Under a roller table, a comb of eleven upright hoops rises 150 mm at 0.5 m/s to lift a 50 kg sack. Each hoop is 30 mm square tube, and its two feet stand 680 mm apart. Please design the member that carries one row of feet; there are two rows, so 120 pieces a year.

Taking the comb's middle as zero, the feet stand every 107.95 mm from -539.75 to +539.75. Two cross members, 40 mm high, meet your part from the inner side at -200 and +200, flush with it above and below. The lifting cylinder acts on those. A foot brings about 35 N from sack and hoop together. When the comb is down, a fixed frame lies 2 mm below the cross members' undersides. The finished comb must be one rigid frame.

Eleven small loads on a straight line call for a plain beam. I saw it from 40 x 40 x 3 square tube in S235, which welds readily to hoops and cross members.

The height of 40 follows the cross members. The width of 40 leaves 5 mm on each side of a 30 mm foot for a fillet weld. Of that, 4.5 mm is the tube's round corner, but under a weld leg of 3 mm it falls away by only 0.8 mm. At 1,119.5 mm long, the tube runs 5 mm past the outer feet, enough to weld round them.

Strength is no issue. Four feet overhang each cross member and give 35 x (16 + 124 + 232 + 340) = 25 Nm, or 5 MPa on a section modulus of 4.8 cm³. A thinner wall would carry that too, but it is easier to burn through with eleven welds in a row. There are no holes; a jig sets the pitch of the hoops.

CAD program (OpenSCAD, mm):

```openscad
// Comb rail. x runs from its left end, which lies at -559.75 from the comb's middle; y and z start at the tube's axis.

$fn = 96;

ROLLER_PITCH = 12.7;
PITCH = 8.5 * ROLLER_PITCH;                 // from hoop to hoop, 107.95
PICK_X = 3300;
COMB_BARS = [for (k = [0:10]) PICK_X + (k - 5) * PITCH];
COMB_TUBE = 40;

w = COMB_TUBE;
h = COMB_TUBE;
wall = 3;
length = COMB_BARS[10] - COMB_BARS[0] + 40;

// A rectangle with round corners.
module rounded_rectangle(w, h, r) {
    offset(r = r)
        square([w - 2 * r, h - 2 * r], center = true);
}

// Hollow section, its corners rounded by 1.5 walls.
module tube(w, h, wall, length) {
    linear_extrude(height = length)
        difference() {
            rounded_rectangle(w, h, 1.5 * wall);
            rounded_rectangle(w - 2 * wall, h - 2 * wall, 0.5 * wall);
        }
}

rotate([90, 0, 90])
    tube(w, h, wall, length);
```
